- Job: keep slurry from leaking where table screws pass through the thin steel trough of a wet stone engraving machine.
- It lies between a flat steel pad below, 1500 x 40 mm, and the trough's floor above. A table support 1350 long and 40 wide presses down on that floor.
- Eight M8 screws pass through, at 49, 246, 443 and 640 mm to each side of the middle. The trough's holes are 11 mm.
- An EPDM O-ring, 14 mm inside and 2.5 thick, lies round each screw.
- It passes on 3.7 kN of stone and the screws' clamping force.
- Yearly need: 840.

The rings must be squeezed by a set amount, however hard the screws are pulled. A hard strip beside them does this: at 2 mm thick it leaves a 2.5 mm ring squeezed by 0.5, a fifth of its section. The stone's weight and the clamping force then go through metal and not through rubber.

Each ring is 19 mm outside, so the holes are 19.2. They hold the ring centred round the screw, and it seals on the trough's floor well outside the 11 mm hole. With a width of 40, the same as the pad and the support, 10.4 mm of metal remains on each side of a hole.

The strip is 1350 long, as the support above it. It is cut by laser from 2 mm sheet, so the sheet's thickness sets the squeeze and nothing needs machining. Stainless 304 stays bare in the wet.

The model, in build123d:

```python
"""Seal spacer. Between pad and trough: it holds an O-ring round each table screw and sets its squeeze."""

from build123d import *

UP, DOWN, RIGHT, LEFT, BACK, FRONT = (Vector(*v) for v in ((0, 0, 1), (0, 0, -1), (1, 0, 0), (-1, 0, 0), (0, 1, 0), (0, -1, 0)))
SIDES = (-1, 1)
TABLE_W = 1350
RISER_W = 40
SEAL_T = 2
SEAL_HOLE = 19.2
STRIP_PITCH = 197
MIDDLE_PITCH = 98
SLOT_X = sorted(s * (MIDDLE_PITCH / 2 + k * STRIP_PITCH) for s in SIDES for k in range(4))
LOW = (Align.CENTER, Align.CENTER, Align.MIN)


def pose(at=(0, 0, 0), z=UP, x=None):
    """A place whose own z and x lie along the given directions."""
    z = Vector(z)
    return Plane(Vector(*at), Vector(x) if x is not None else (BACK if abs(z.X) > 0.9 else RIGHT), z).location


def rods(d, length, points, way=UP, mode=Mode.ADD):
    with Locations(*[pose(p, way) for p in points]):
        Cylinder(d / 2, length, align=LOW, mode=mode)


def holes(d, depth, points, way=DOWN):
    """Holes from the points along way; a thread that goes through is a hole of its major diameter."""
    rods(d, depth, points, way, Mode.SUBTRACT)


t = SEAL_T
hole = SEAL_HOLE

with BuildPart() as bar:
    Box(TABLE_W, RISER_W, t, align=LOW)
    holes(hole, t, [(x, 0, t) for x in SLOT_X])

result = bar.part
```
